When a fan filter unit is carried, its 6 kg filter hangs from clamps on the housing's four walls, and in use they keep the foam gasket between the two squeezed. Taking the wall's outer face and foot as datum, there are three M3 threads 8 mm up, at 0 and ±140 along the wall. The filter frame's outer face lies 2.5 mm inside the wall's; the frame has a downward lip 1.2 mm thick whose lower edge is 8.3 mm below the foot, with a free slot behind it to 7 mm inside the wall's face. The foam starts 4 mm thick, is squeezed to about 2.8 by the weight of the 22 kg housing and later sets, so the clamp must be adjustable by more than that difference. Nothing may stand over 7 mm proud of the wall, hands touch the edges, and 8,000 are needed a year.

An L of 1 mm 304 does this: a flat leg on the wall and a hook under the lip. The hook ends 6.2 mm inside the wall's face. That is 3.7 mm under the frame, past the whole lip and 0.8 mm short of the slot's back.

The clamps hold the filter's 60 N and the push of the squeezed foam, which is the housing's weight, about 220 N. If one plate takes it all, 280 N acts about 3.6 mm from the middle of the flat leg's sheet. Over a 300 mm long bend in 1 mm sheet that is 1008/50 = 20 MPa, a tenth of what 304 yields at, so thicker sheet gains nothing.

The three screws pass through upright slots with 2 mm of travel each way, more than the foam's 1.2 mm squeeze. The plate is pushed up and tightened, and can be taken up again later. If it slips, the slot's end catches the screw. It is lasered and bent once, and the edges are brushed for the hands that touch them.

The part in CadQuery (millimetres):

```python
"""Retaining plate. Pushed up under the filter frame's lip and screwed tight, it keeps the squeeze that the housing's weight gives the gasket.
Drawn lying down: Y runs up the wall from its foot, and Z outward from its outer face."""

import cadquery as cq

T = 1
M3_HOLE = 3.4
FILTER_W = 570
FRAME_LIP = 5.5
GASKET_SQUEEZED = 2.8
WIDTH = 575
RETAINER_L, RETAINER_TOP, RETAINER_SCREW_Z = 300, 16, 8
TAKE_UP, HOOK_REACH = 2, 3.7  # a plate's travel each way on its slots, and its reach under the filter frame's lip
HOOK_W, HOOK_Z = T + (WIDTH - FILTER_W) / 2 + HOOK_REACH, -(GASKET_SQUEEZED + FRAME_LIP + T)
RETAINER_SCREWS = [(140 * i, RETAINER_SCREW_Z) for i in (-1, 0, 1)]

# Sheet with one square bend, rounded outside and inside
plate = (
    cq.Workplane("YZ")
    .moveTo(RETAINER_TOP, T)
    .lineTo(HOOK_Z, T)
    .lineTo(HOOK_Z, T - HOOK_W)
    .lineTo(HOOK_Z + T, T - HOOK_W)
    .lineTo(HOOK_Z + T, 0)
    .lineTo(RETAINER_TOP, 0)
    .close()
    .extrude(RETAINER_L / 2, both=True)
    .edges("|X and <Y and >Z")
    .fillet(2 * T)
    .edges(cq.selectors.NearestToPointSelector((0, HOOK_Z + T, 0)))
    .fillet(T)
)

slots = (
    cq.Workplane("XY")
    .pushPoints(RETAINER_SCREWS)
    .slot2D(2 * TAKE_UP + M3_HOLE, M3_HOLE, 90)
    .extrude(T)
)

result = plate.cut(slots)
```
